- Carries roof sheet and snow from one truss to the next in a small outdoor house.
- Datum: underside of the roof sheet, which slopes at 25°; depths are square to it.
- The two truss webs face each other 1609 mm apart. The second truss is set against the purlins after they are screwed to the first, so they need no end play.
- Each truss has a 2 mm flange directly under the sheet. It reaches 34 mm from the web's face, and its bend comes down to 6 mm below the sheet.
- For this part, each web has two 4.2 mm pilot holes, one under the other, 17 and 39 mm deep.
- The sheet is to be bonded along the top.
- Worst load: 1.2 kPa of snow on a strip 335 mm wide.
- Damp, ventilated attic, -34 to 65 °C: on a day of 45 °C, a compressor's cooling air leaves through it about 20 K warmer.
- 480 a year.

This is a beam of 1.6 m that must fit between two finished trusses. Snow gives 402 N/m × 1.6² / 8 = 129 N m.

I fold a channel from 2 mm 5052 aluminium, 56 mm deep with 30 mm flanges. Its section modulus is about 3720 mm³, so the stress is 35 MPa. Under the same load it sags about 5 mm. Laser and brake make it without any tool of its own.

Both ends are folded too. These 30 mm end flanges lie flat on the truss webs and take two screws each, so no separate cleats are needed.

The top flange is also the face to which the sheet is bonded. It stops 38 mm short of each end, which leaves 4 mm to the truss's own flange. There the web's upper edge lies 6 mm below the sheet and passes under the truss's bend.

The model, in CadQuery:

```python
"""Purlin. A channel from truss to truss; two under each roof sheet carry 1.2 kPa of snow

x runs from one truss web to the other. y = 0 is the underside of the roof sheet, and depths go toward -y; z = 0 is the back of the web.
"""

from math import sqrt
import cadquery as cq

LENGTH = 3250
SCREW_HOLE = 6
TRUSS_T = 2
TRUSS_R = 4
TRUSS_FLANGE = 36
TRUSS_AT = 12
PURLIN_L, PURLIN_H, PURLIN_FLANGE, PURLIN_ROWS, PURLIN_SCREW = LENGTH / 2 - TRUSS_AT - 2 * TRUSS_T, 56, 30, (17, 39), 18


def flange(a, b, leg, t, r):
    """Folds a leg down from the edge a-b of a sheet that lies under the plane, left of that edge."""
    start, end = cq.Vector(*a), cq.Vector(*b)
    along = (end - start).normalized()
    outer, mid = r + t, sqrt(0.5)
    return (
        cq.Workplane(cq.Plane(end, along.cross(cq.Vector(0, 0, 1)), -along))
        .moveTo(0, 0)
        .threePointArc((outer * mid, outer * mid - outer), (outer, -outer))
        .lineTo(outer, -leg)
        .lineTo(r, -leg)
        .lineTo(r, -outer)
        .threePointArc((r * mid, r * mid - outer), (0, -t))
        .close()
        .extrude((end - start).Length)
    )


bend, clear = TRUSS_T + TRUSS_R, TRUSS_FLANGE + TRUSS_T
relief = bend + TRUSS_T

# The flat web, between the bends
part = (
    cq.Workplane("XY", origin=(bend, bend - PURLIN_H, -TRUSS_T))
    .box(PURLIN_L - 2 * bend, PURLIN_H - 2 * bend, TRUSS_T, centered=False)
)

# Bottom, right, left and top legs
for a, b in (
    ((relief, bend - PURLIN_H), (PURLIN_L - relief, bend - PURLIN_H)),
    ((PURLIN_L - bend, relief - PURLIN_H), (PURLIN_L - bend, -bend)),
    ((bend, -bend), (bend, relief - PURLIN_H)),
    ((PURLIN_L - clear, -bend), (clear, -bend)),
):
    part = part.union(flange(a, b, PURLIN_FLANGE, TRUSS_T, TRUSS_R))

# Screw holes through both end legs
screws = (
    cq.Workplane("YZ")
    .pushPoints([(-row, -PURLIN_SCREW) for row in PURLIN_ROWS])
    .circle(SCREW_HOLE / 2)
    .extrude(PURLIN_L)
)

result = part.cut(screws)
```
